A generator stands upright on a mower's deck, between two sheet-metal legs that let cooling air through. This piece closes the top. Datum: the generator's axis, heights from the deck.

- Legs: 140 mm long, outer faces 135 mm to each side of the axis. Their top flanges point inward, reach 28 mm in, and lie at 178 mm.
- Each flange has two M6 nuts, 52 mm fore and aft of the axis and 117 mm out.
- The generator's top is at 162 mm and must not be touched.
- It keeps grass, rain and hands off the generator, and takes a hand's push of 150 N in the middle.
- A mechanic takes it off from above.
- 300 a year.

The flanges already make a flat seat, so a flat plate is enough. It measures 140 x 270 mm, flush with the legs, and has no openings, since air comes in through the legs and rain would come in from above.

The free span between the flanges is 270 - 56 = 214 mm. A push of 150 N in its middle gives 8 N m, which makes 86 MPa in a 2 mm sheet of DC01. The plate lies 16 mm above the generator, room enough to give a little.

Four 6.6 mm holes leave some play for the legs' positions, and four bolts free the plate from above. The corners have a 4 mm radius, for the hands that lift it off. Laser cutting finishes the piece apart from its paint.

The part in FreeCAD (millimetres):

```python
"""Cover top. The generator's axis is the z axis, x runs fore and aft, and z = 0 is the plate's underside, 178 mm above the deck."""

import FreeCAD as App
import Part
from FreeCAD import Vector

CLEAR = {3: 3.4, 4: 4.5, 5: 5.5, 6: 6.6, 8: 9, 10: 11, 12: 13.5}  # clearance holes
SHEET = 2
COVER_L = 140
COVER_HALF = 135
COVER_BOLTS = 104
COVER_BOLT_IN = 18


def make_cover_top():
    top = Part.makeBox(COVER_L, 2 * COVER_HALF, SHEET, Vector(-COVER_L / 2, -COVER_HALF, 0))
    corners = [e for e in top.Edges if e.BoundBox.ZLength > SHEET / 2]
    top = top.makeFillet(4, corners)
    y = COVER_HALF - COVER_BOLT_IN
    holes = [
        Part.makeCylinder(CLEAR[6] / 2, SHEET + 2, Vector(sx * COVER_BOLTS / 2, sy * y, -1))
        for sx in (-1, 1)
        for sy in (-1, 1)
    ]
    return top.cut(holes)


result = make_cover_top()
Part.show(result)
```
